A machine's electrical cabinet stands on a base 700 mm long, in a strip 290 mm wide, with its door on the outer long side. This part is its upright walls; a roof and a floor tray close it, and the door takes six M4 screws, in two columns 672 mm apart. The long inner wall carries an 8 kg equipment tray on four M5 standoffs at 496 x 280 mm. The front end needs an isolator and a lamp in 22.5 mm holes, an 80 mm fan with 71.5 mm hole spacing, one M16 and one M32 gland. The rear end needs two M16 glands, one M32 and an air outlet. There must be an earth point. Dry, dusty hall; 30 a year.

Three walls can be one bent sheet, which leaves no seam at the upright corners. I cut 1.2 mm DC01 on the laser, with every opening, and bend it to a U, 700 mm long and 275 mm deep. That leaves 15 mm of the strip free.

Both ends carry 25 mm lips on the door side. They are bent first, because the finished U would block the tool. They stiffen the opening and hold press-in M4 nuts for the door. The wall is too thin to tap, so the tray's standoffs and the M5 earth stud are pressed in too.

The fan sits low in the front end, and eight slots of 90 x 5 mm sit higher in the rear end, so air sweeps the full length past the tray. The slots open about 36 cm² against the fan's 45. Being 5 mm wide, they keep fingers out, but not dust. A bare fan would let in more, since it blows the hall's air over the tray. So I put an 80 mm filter guard over its opening, outside, on the same four screws; the sheet needs no new hole for it. The filter's mat slows the air as it fills, so it must be cleaned or changed regularly, which is done from outside with the door shut. One small spare hole is left in the front.

The model, in FreeCAD:

```python
"""Cabinet shell."""

import FreeCAD as App
import Part
from FreeCAD import Vector

RIGHT, BACK = Vector(1, 0, 0), Vector(0, 1, 0)
LEFT, FRONT = -RIGHT, -BACK
CLEARANCE = {3: 3.4, 4: 4.5, 5: 5.5, 6: 6.6, 8: 9}


def square(u, v):
    return [(a, b) for a in (-u / 2, u / 2) for b in (-v / 2, v / 2)]


BASE_D = 700
BUTTON_HOLE = 22.5
CABINET_W = 275
CABINET_H = 398
CABINET_T = 1.2
CABINET_LIP = 25
CABINET_END = BASE_D / 2
ISOLATOR_AT, LAMP_AT, FAN_AT, MAINS_AT, CONDUIT_AT, SPARE_AT = (Vector(x, -CABINET_END, z) for x, z in ((198, 327), (198, 248), (150, 81), (52, 52), (68, 329), (142, 329)))
REAR_CONDUIT_AT = Vector(60, CABINET_END, 100)
REAR_GLAND_AT, DUMP_GLAND_AT = (Vector(x, CABINET_END, 329) for x in (160, 30))
CONDUIT_GLAND_M, CABLE_GLAND_M = 32, 16
FAN_HOLES = 71.5
FAN_OPENING = 76
FAN_SCREWS = [FAN_AT + Vector(x, 0, z) for x, z in square(FAN_HOLES, FAN_HOLES)]  # hold the fan inside and its filter guard outside
VENTS_AT, VENT, VENT_PITCH, VENT_COUNT = Vector(150, CABINET_END, 220), (90, 5), 12, 8
DOOR_SCREWS = [Vector(CABINET_W, y, z) for y in (14 - CABINET_END, CABINET_END - 14) for z in (40, CABINET_H / 2, CABINET_H - 40)]
CLINCH_HOLE, STANDOFF_HOLE, STANDOFF_L = 5.4, 7.1, 10
BACKPLATE_AT = Vector(STANDOFF_L, 0, 200)
BACKPLATE_SCREWS = [BACKPLATE_AT + Vector(0, y, z) for y, z in square(496, 280)]
EARTH_AT = Vector(0, -300, 70)


def rod(d, length, at, way):
    return Part.makeCylinder(d / 2, length, at, way)


def slot(length, width, depth, at, way):
    """A slot with round ends, long in x, in a wall that faces along y."""
    r = width / 2
    s = length / 2 - r
    a, b = at + Vector(-s, 0, -r), at + Vector(s, 0, -r)
    c, d = at + Vector(s, 0, r), at + Vector(-s, 0, r)
    wire = Part.Wire([
        Part.LineSegment(a, b).toShape(),
        Part.Arc(b, at + Vector(s + r, 0, 0), c).toShape(),
        Part.LineSegment(c, d).toShape(),
        Part.Arc(d, at + Vector(-s - r, 0, 0), a).toShape(),
    ])
    return Part.Face(wire).extrude(way * depth)


def rounded_box(inset, radius):
    """The cabinet's block, inset on its four sides, with rounded upright edges."""
    box = Part.makeBox(
        CABINET_W - 2 * inset,
        BASE_D - 2 * inset,
        CABINET_H - 2 * CABINET_T,
        Vector(inset, inset - CABINET_END, CABINET_T),
    )
    return box.makeFillet(radius, [e for e in box.Edges if e.BoundBox.ZLength > 1])


# Folded sheet; the inner radius at each corner is one thickness
shell = rounded_box(0, 2 * CABINET_T).cut(rounded_box(CABINET_T, CABINET_T))
opening = Part.makeBox(
    3 * CABINET_T,
    BASE_D - 2 * CABINET_LIP,
    CABINET_H,
    Vector(CABINET_W - 2 * CABINET_T, CABINET_LIP - CABINET_END, 0),
)
shell = shell.cut(opening)

holes = []
for at, d in ((ISOLATOR_AT, BUTTON_HOLE), (LAMP_AT, BUTTON_HOLE), (FAN_AT, FAN_OPENING), (MAINS_AT, CABLE_GLAND_M + 0.5), (CONDUIT_AT, CONDUIT_GLAND_M + 0.5), (SPARE_AT, 4.5)):
    holes.append(rod(d, CABINET_T, at, BACK))
for p in FAN_SCREWS:
    holes.append(rod(CLEARANCE[4], CABINET_T, p, BACK))
holes.append(rod(CONDUIT_GLAND_M + 0.5, CABINET_T, REAR_CONDUIT_AT, FRONT))
for at in (REAR_GLAND_AT, DUMP_GLAND_AT):
    holes.append(rod(CABLE_GLAND_M + 0.5, CABINET_T, at, FRONT))
for k in range(VENT_COUNT):
    holes.append(slot(*VENT, CABINET_T, VENTS_AT - Vector(0, 0, VENT_PITCH * k), FRONT))
for p in DOOR_SCREWS:
    holes.append(rod(CLINCH_HOLE, CABINET_T, p, LEFT))
for p in BACKPLATE_SCREWS:
    holes.append(rod(STANDOFF_HOLE, STANDOFF_L, p, LEFT))
holes.append(rod(5, CABINET_T, EARTH_AT, RIGHT))

result = shell.cut(holes)
Part.show(result)
```
